This skin closes the rear wall of a harvester's cabin between its right-hand corner and the opening for an elevator, against rain, wind and mud. Taking the cabin's right edge and the ground as datums, a corner post offers a flat face from 2 to 52 mm in. Cross members behind the skin offer faces from 648 to 768, 1,383 to 1,463 and 2,470 to 2,550 mm up. The elevator's side is 445 mm in, and the next skin starts at 420 mm. The eave is at 2,580 mm, and the cabin's side skins end 700 mm up. The roof's rear crossbar starts at 2,590 mm, 1 mm behind the skin, and leans slightly forward from there. At the cabin's right edge the roof slopes in at 45° from about the same height. Nothing is mounted on it and it is not opened for service. Six a year are made.

It is a plain cover with no fittings, so I keep it a flat sheet of 2 mm S235, 420 × 1,910 with one corner cut off, laser cut and painted.

The width takes it from the cabin's edge to the next skin and leaves 25 to the elevator's side. The height runs from 700, level with the side skins, to 2,610. A skin that ended at the eave, at 2,580, would leave a slot of 10 under the roof's crossbar, where rain and wind get in. At 2,610 it laps the crossbar by 20, with a bead of sealant between them. Its right-hand top corner is cut off at 45°, 20 × 20, or it would stick out 18 past the roof's slope.

It never has to come off, so it is bonded to the corner post and the cross members with elastic polyurethane. That seals the joint, needs no holes that could rust, and spares thin painted sheet the heat of welding.

At 2 mm it weighs 0.42 × 1.91 × 15.7 = 12.6 kg, which one person can hold in place. The free edge beside the elevator is unsupported over about 1,000 between the upper cross members. I accept that it can drum there, since nothing leans on it.

The part in OpenSCAD (millimetres):

```openscad
// Right back panel. x runs left from the cabin's middle, so the cabin's right edge is at -1350;
// y is the height above the ground, and z = 0 is the outer face.

$fn = 96;

ROW = 620;
LANES = [for (k = [0:3]) -1040 + ROW * k];
SORTER_Y = LANES[0] + ROW / 2;
CABIN_Y = 1350;
SKIN_T = 2;
SKIRT_Z = 700;
EAVE_Z = 2580;
ROOF_LAP = 30;  // above the eave; the roof's crossbar starts 10 up, and is lapped by 20
CORNER_CUT = 20;  // keeps the corner within the roof's slope
REAR_GAP = 200;

// A flat piece on z = 0.
module plate(corners, thickness) {
    linear_extrude(thickness)
        polygon(corners);
}

y0 = -CABIN_Y;
y1 = SORTER_Y - REAR_GAP;
top = EAVE_Z + ROOF_LAP;
corners = [
    [y0, SKIRT_Z],
    [y1, SKIRT_Z],
    [y1, top],
    [y0 + CORNER_CUT, top],
    [y0, top - CORNER_CUT]
];

plate(corners, SKIN_T);
```
